- A small cord winch needs the shaft that carries its motor's rotor and drives its drum.
- Datum: z = 0 on the outer face of the rotor's bearing (6 × 13 × 5, lying from z = -5 to 0). The far bearing, 4 × 9 × 4, starts at z = 24.5.
- Rotor hub: bore 5.97, on the shaft from z = -5 back to z = -21.9.
- Drum wheel: 84 teeth, module 0.5, 20 degrees, shift -0.35, at 24.0 centre distance; its face runs from z = 18.3 to 23.9. Ratio 7:1.
- A 1.2 mm cord crosses beside the shaft, its middle 4.5 from the axis, anywhere from z = 3.8 to 12.6.
- Drum torque: 1.4 N m peak. Shaft speed: about 6000 rpm.
- Light grease, some damp.
- 200 a year.

Seven to one on an 84-tooth wheel means 12 teeth. They would be undercut at 20 degrees below a shift of about 0.30, so I take +0.35, which also keeps the centre distance at 24.

Tooth force is 1.4 N m / 21 mm = 67 N. The stress is low, but each pinion tooth works seven times as often as a tooth of the wheel, so it is case-hardened 16MnCr5, cut in one piece with its shaft.

The cord decides the shape. Its near side passes 3.9 from the axis, so the shaft is necked to 5 there, which leaves 1.4 of air. The neck also lies just under the 5.1 root, so the hob runs out freely. Bending at the teeth is about 310 N mm, or 25 MPa in the neck.

A 7.8 collar stops on the rotor bearing. The 6 mm end takes bearing and hub by press; the 3.99 far journal slips into its bearing. Both journals are ground after hardening.

CAD program (CadQuery, mm):

```python
"""Winch pinion. The brief's z = 0 lies at z = 30.5 here; z runs the same way."""

import math
import cadquery as cq

LEAD_IN = 0.3  # chamfer on the shaft's ends


def stepped(start, steps, edge=LEAD_IN):
    """The (r, z) outline of a shaft: steps are (diameter, z where it ends), and both ends are chamfered."""
    points, z = [], start
    for d, end in steps:
        points, z = [*points, (d / 2, z), (d / 2, end)], end
    (r0, z0), (r1, z1) = points[0], points[-1]
    return [(0, z0), (r0 - edge, z0), (r0, z0 + edge), *points[1:-1], (r1, z1 - edge), (r1 - edge, z1), (0, z1)]


BACKLASH = 0.04  # taken off each tooth


def tip_d(gear):
    module, count, shift = gear
    return module * (count + 2 + 2 * shift)


def teeth(gear):
    """The outline of a 20 degree involute gear (module, teeth, shift), with a tooth on +x."""
    module, count, shift = gear
    pressure, pitch = math.radians(20), module * count / 2
    base, root, tip = pitch * math.cos(pressure), pitch + module * (shift - 1.25), tip_d(gear) / 2
    low = max(base, root)
    middle = (low + tip) / 2

    def involute(a):
        return math.tan(a) - a

    def half(r):
        thickness = module * (math.pi / 2 + 2 * shift * math.tan(pressure)) - BACKLASH
        return thickness / (2 * pitch) + involute(pressure) - involute(math.acos(min(base / r, 1)))

    def at(k, r, side):
        a = 2 * math.pi * k / count + side * half(r)
        return r * math.cos(a), r * math.sin(a)

    outline = cq.Workplane("XY").moveTo(*at(0, root, -1))
    for k in range(count):
        if k > 0:
            outline = outline.lineTo(*at(k, root, -1))
        if low > root:
            outline = outline.lineTo(*at(k, low, -1))
        outline = (
            outline.threePointArc(at(k, middle, -1), at(k, tip, -1))
            .threePointArc(at(k, tip, 0), at(k, tip, 1))
            .threePointArc(at(k, middle, 1), at(k, low, 1))
        )
        if low > root:
            outline = outline.lineTo(*at(k, root, 1))
    return outline.close()


JOURNAL = 0.01
WINCH_PINION = (0.5, 12, 0.35)
WEB_Z = (24.5, 30.5)
PLATE_Z = 55
WINCH_PINION_STEPS = [(6, WEB_Z[1]), (7.8, 33), (5, 48.5), (tip_d(WINCH_PINION), 54.6), (5, PLATE_Z), (4 - JOURNAL, PLATE_Z + 4)]
WINCH_PINION_START = 9
start = WINCH_PINION_START
steps = WINCH_PINION_STEPS
gear = WINCH_PINION

k = [d for d, _ in steps].index(tip_d(gear))
core = [(d, z) if n != k else (steps[k + 1][0] - 1, z) for n, (d, z) in enumerate(steps)]
shaft = cq.Workplane("XZ").polyline(stepped(start, core)).close().revolve(360, (0, 0, 0), (0, 1, 0))
pinion = teeth(gear).extrude(steps[k][1] - steps[k - 1][1]).translate((0, 0, steps[k - 1][1]))

result = shaft.union(pinion)
```
